The gold ring between base and cap of a square lipstick case. Heights are from its lower edge; squares have sides bowed on arcs centred 39 mm beyond the axis.

- Base: 21.8 mm wide below 0. Four corner posts, 2 mm high on a 19.8 mm square with 9 mm gaps, take the glue.
- Two ears, 1 mm thick, lie in the left and right gaps and must be held down.
- An 18 mm sleeve turns inside. A 20 N side knock can hit it at 42.5 mm.
- Cap: 0.4 mm aluminium, 21.2 mm inside and 22 mm outside, its mouth stopping at 3 mm. Its liner starts at 10.5 mm. It goes on in four positions, mustn't turn, and pulls off with 3 to 12 N.
- Front: a raised nameplate, its plain field at least 7.5 mm square.
- 2,000,000 a year.

ABS takes plating, so the collar is moulded in it and plated with copper, nickel and gold; the glued seat stays bare. A 3 mm belt, 22 mm wide, stops the cap. The 20.6 mm square neck above it lines the cap up and leaves 0.3 mm a side for the mouth to spring.

Two nibs, 6 mm wide with 18° ramps, measure 21.7 mm across, 0.5 mm tight in the cap. At an estimated 14 N each and friction of 0.2, the pull is 5.6 N. The loosest may fall just under 3 N with age.

The nameplate is 11 × 10.4 mm, with a 9.2 × 8.6 mm field inside its border. A gap behind it takes the cap's mouth, so all four positions work. Slides form its face and the nibs.

Inside, a 20 mm seat fits round the posts, and ledges 1 mm up hold the ears. The sleeve runs in an 18.3 mm hole; the knock there needs a test.

CAD program (FreeCAD, mm):

```python
"""Collar."""

import math

import FreeCAD as App
import Part
from FreeCAD import Vector

CASE_W = 22
BOW_CENTRE = 39  # from the axis to the centre of each side's arc
CORNER_R, LEAST_CORNER_R = 1.6, 0.6
GLUE = 0.2
PLAY = 0.2
SLIP = 0.1
DRAFT = 0.6
BASE_W = 21.8
BASE_CORNER = 1.2
SPIGOT_W, SPIGOT_H, NOTCH_W = 19.8, 2, 9  # four corner posts carry the collar
BELT_H, BELT_EDGE = 3, 0.3
NECK_W = 20.6
NECK_H, NECK_EDGE, BORE_EDGE = 6.5, 0.6, 0.2
COLLAR_WALL = 1
PLAQUE_W, PLAQUE_H, PLAQUE_CORNER = 11, 10.4, 0.3
PLAQUE_TOP, PLAQUE_FACE = 6.2, 12.2  # above the belt's lower edge; from the axis
BORDER_W, BORDER_H = 0.9, 0.15
NIB_W, NIB_Z, NIB_LAND, NIB_SLOPE = 6, 2.5, 1, 18  # their land starts NIB_Z above the belt
NIB_SQUEEZE = 0.5
SLEEVE_D = 18
EAR_T = 1
CAP_T = 0.4  # its wall is the spring that grips the neck's nibs
TAPER = math.tan(math.radians(DRAFT))
COLLAR_H = BELT_H + NECK_H
COLLAR_ROOM = NECK_W - 2 * COLLAR_WALL
COLLAR_BORE = SLEEVE_D + PLAY + SLIP
CAP_BORE = CASE_W - 2 * CAP_T


def outline(width, height, corner_r=None):
    """The bowed square, `width` across its flats; all widths run parallel."""
    side_r = BOW_CENTRE + width / 2
    corner_r = corner_r or max(CORNER_R - (CASE_W - width) / 2, LEAST_CORNER_R)
    # each corner's arc is centred on the diagonal and touches both sides
    centre = (math.sqrt(2 * (side_r - corner_r) ** 2 - BOW_CENTRE**2) - BOW_CENTRE) / 2
    reach = side_r / (side_r - corner_r)
    x, y = reach * (centre + BOW_CENTRE) - BOW_CENTRE, reach * centre
    tip = centre + corner_r / math.sqrt(2)
    arcs = (
        ((x, -y), (width / 2, 0), (x, y)),
        ((x, y), (tip, tip), (y, x)),
        ((y, x), (0, width / 2), (-y, x)),
        ((-y, x), (-tip, tip), (-x, y)),
        ((-x, y), (-width / 2, 0), (-x, -y)),
        ((-x, -y), (-tip, -tip), (-y, -x)),
        ((-y, -x), (0, -width / 2), (y, -x)),
        ((y, -x), (tip, -tip), (x, -y)),
    )
    return Part.Wire([Part.Arc(*[Vector(px, py, height) for px, py in arc]).toShape() for arc in arcs])


def drafted(width, start, end, corner_r=None):
    """A block on the bowed square, `width` across at height `start`, with draft toward `end`."""
    wires = [outline(width - 2 * TAPER * abs(height - start), height, corner_r) for height in (start, end)]
    return Part.makeLoft(wires, True, True)


def plug(diameter, top, bottom):
    """A round block, `diameter` across at its top, with draft toward its bottom."""
    height = top - bottom
    return Part.makeCone(diameter / 2 - TAPER * height, diameter / 2, height, Vector(0, 0, bottom))


def nibs():
    """A ramped ridge on the neck's left and right, which springs the cap's plain wall outward and holds it by friction."""
    neck, crest, land = NECK_W - 2 * TAPER * NECK_H, CAP_BORE + NIB_SQUEEZE, BELT_H + NIB_Z
    ramp = (crest - neck) / 2 / math.tan(math.radians(NIB_SLOPE))
    sections = ((neck, land - ramp), (crest, land), (crest, land + NIB_LAND), (neck, land + NIB_LAND + ramp))
    ridges = Part.makeLoft([outline(width, height) for width, height in sections], True, True)
    return ridges.common(Part.makeBox(2 * CASE_W, NIB_W, COLLAR_H, Vector(-CASE_W, -NIB_W / 2, 0)))


def top_edges(solid):
    """The edges around the solid's highest face."""
    return max(solid.Faces, key=lambda face: face.CenterOfMass.z).Edges


plaque = Part.makeBox(
    PLAQUE_W,
    PLAQUE_FACE - COLLAR_ROOM / 2,
    PLAQUE_H,
    Vector(-PLAQUE_W / 2, -PLAQUE_FACE, PLAQUE_TOP - PLAQUE_H),
)
plaque = plaque.makeFillet(PLAQUE_CORNER, [edge for edge in plaque.Edges if edge.BoundBox.YLength > 1])
field = Part.makeBox(  # plain, inside its border
    PLAQUE_W - 2 * BORDER_W,
    BORDER_H,
    PLAQUE_H - 2 * BORDER_W,
    Vector(-PLAQUE_W / 2 + BORDER_W, -PLAQUE_FACE, PLAQUE_TOP - PLAQUE_H + BORDER_W),
)
plaque = plaque.cut(field)
plaque = plaque.cut(drafted(BASE_W + PLAY, PLAQUE_TOP - PLAQUE_H, 0))  # the base passes behind it
plaque = plaque.cut(drafted(CASE_W + PLAY + SLIP, PLAQUE_TOP, BELT_H))  # and so does the cap's mouth

# for the base's posts, and between them for the inner body's ears
bar = Part.makeBox(2 * CASE_W, NOTCH_W - GLUE, SPIGOT_H, Vector(-CASE_W, -(NOTCH_W - GLUE) / 2, EAR_T))
seats = drafted(SPIGOT_W + GLUE, 0, SPIGOT_H + GLUE / 2)
seats = seats.cut(bar).cut(bar.rotated(Vector(0, 0, 0), Vector(0, 0, 1), 90))

belt = drafted(CASE_W, 0, BELT_H, BASE_CORNER)
belt = belt.makeFillet(BELT_EDGE, top_edges(belt))
neck = drafted(NECK_W, BELT_H, COLLAR_H)
neck = neck.makeFillet(NECK_EDGE, top_edges(neck))

collar = belt.fuse(neck).fuse(plaque).fuse(nibs())
collar = collar.cut(seats)
collar = collar.cut(drafted(COLLAR_ROOM, 0, COLLAR_H - COLLAR_WALL))
collar = collar.cut(plug(COLLAR_BORE, COLLAR_H, BELT_H))
collar = collar.removeSplitter()

# the bore's rim
rim = min(collar.Edges, key=lambda edge: edge.CenterOfMass.distanceToPoint(Vector(0, 0, COLLAR_H)))
collar = collar.makeFillet(BORE_EDGE, [rim])

result = collar
Part.show(result)
```
